- Shows a fitter whether a pump motor turns the right way. The fan's air swirls one way or the other; this part must swing with it and show white in a small window only when the motor runs backward.
- Datum: an upright pivot hole, 2.6 mm across, through the 1.3 mm roof of a clip in the cooling channel. The fan lies ahead of it.
- Window: in the roof, 3.2 mm wide and 4.4 mm long, centred 11.5 mm behind the pivot and 2.2 mm to the side. With the motor backward, the air comes from that side.
- Under the roof: a passage 8.8 mm wide, open at both ends, whose walls limit the swing. It runs 16 mm back from the pivot.
- The channel is free for 15 mm ahead of the pivot and 11 mm below the top of the roof.
- Warm, moving air; only light forces.
- 20,000 a year, fitted by hand without tools.

A vane that trails behind its pivot would only line up with the air. Here the vane, 13 mm long and 8 mm high, stands ahead of the pivot, so any swirl throws it hard over to one side.

Behind the pivot a flat flag swings the opposite way. It is 14.5 mm long, 3.4 mm wide and only 1 mm high, so the air gets little hold on it. Its corner meets the wall of the passage at about 11° to either side. At 11.5 mm from the pivot that moves it 11.5 × sin 11° = 2.2 mm, which puts it under the window one way and out of sight the other.

The 2.4 mm pin is split by a 1.2 mm slot. Its 2.8 mm head, with flats 1.5 mm apart, closes as it goes through the hole and springs open above the roof, with 0.25 mm of end play so that it swings freely.

A 3.2 mm head with flats 2.4 mm apart, on a 0.8 mm slot, is too big for that. Even with the slot pressed shut it measures 2.7 mm from corner to corner, and the hole 2.6 mm. Each half of the pin is only 1.55 mm long under the head and would have to bend by 0.56 mm to let the corners through. With its outer skin 0.47 mm from the neutral axis, that is a strain of about 3 × 0.47 × 0.56 / 1.55² = 33%, where acetal stands about 6%. With the wider slot and the smaller head, each half bends by only 0.12 mm, at 3 × 0.35 × 0.12 / 1.55² = 5%, and the head still overhangs the hole by 0.1 mm on either side, which is enough for the light forces here. When the pin lies against one side of the hole, the head overhangs that side by 0.2 mm.

White acetal suits both the snap and the low friction, and the shape is injection moulded in one piece.

CAD program (OpenSCAD, mm):

```openscad
// Indicator flap. The swirl of the cooling air throws its vane to one side; if the motor runs backward, its white flag shows in the window of the clip

$fn = 96;

INDICATOR_WALL = 1.3;
FLAP_PIN = 2.4;
FLAP_GAP = 0.2;
FLAP_VANE = [0.8, 13, 8];
FLAP_FLAG = [3.4, 14.5, 1];

pin = FLAP_PIN / 2;
top = -INDICATOR_WALL - FLAP_GAP;

module flap() {
    difference() {
        union() {
            rotate_extrude()
                polygon([
                    [0, top - FLAP_VANE[2]],
                    [0.7, top - FLAP_VANE[2]],
                    [pin + 0.5, top - 2],
                    [pin + 0.5, top],
                    [pin, top],
                    [pin, 0.05],
                    [pin + 0.2, 0.05],
                    [pin + 0.2, 0.4],
                    [pin - 0.2, 1.6],
                    [0, 1.6]
                ]);
            translate([-FLAP_VANE[0] / 2, 0, top - FLAP_VANE[2]])
                cube(FLAP_VANE);
            translate([-FLAP_FLAG[0] / 2, -FLAP_FLAG[1], top - FLAP_FLAG[2]])
                cube(FLAP_FLAG);
        }

        // the pin is split and its head flatted, 1.5 across, so that it snaps through the clip
        translate([-2.5, -0.6, top])
            cube([5, 1.2, 5]);
        for (side = [-1, 1])
            translate([side * (1.5 + 1) / 2 - 0.5, -2.5, 0])
                cube([1, 5, 5]);
    }
}

flap();
```
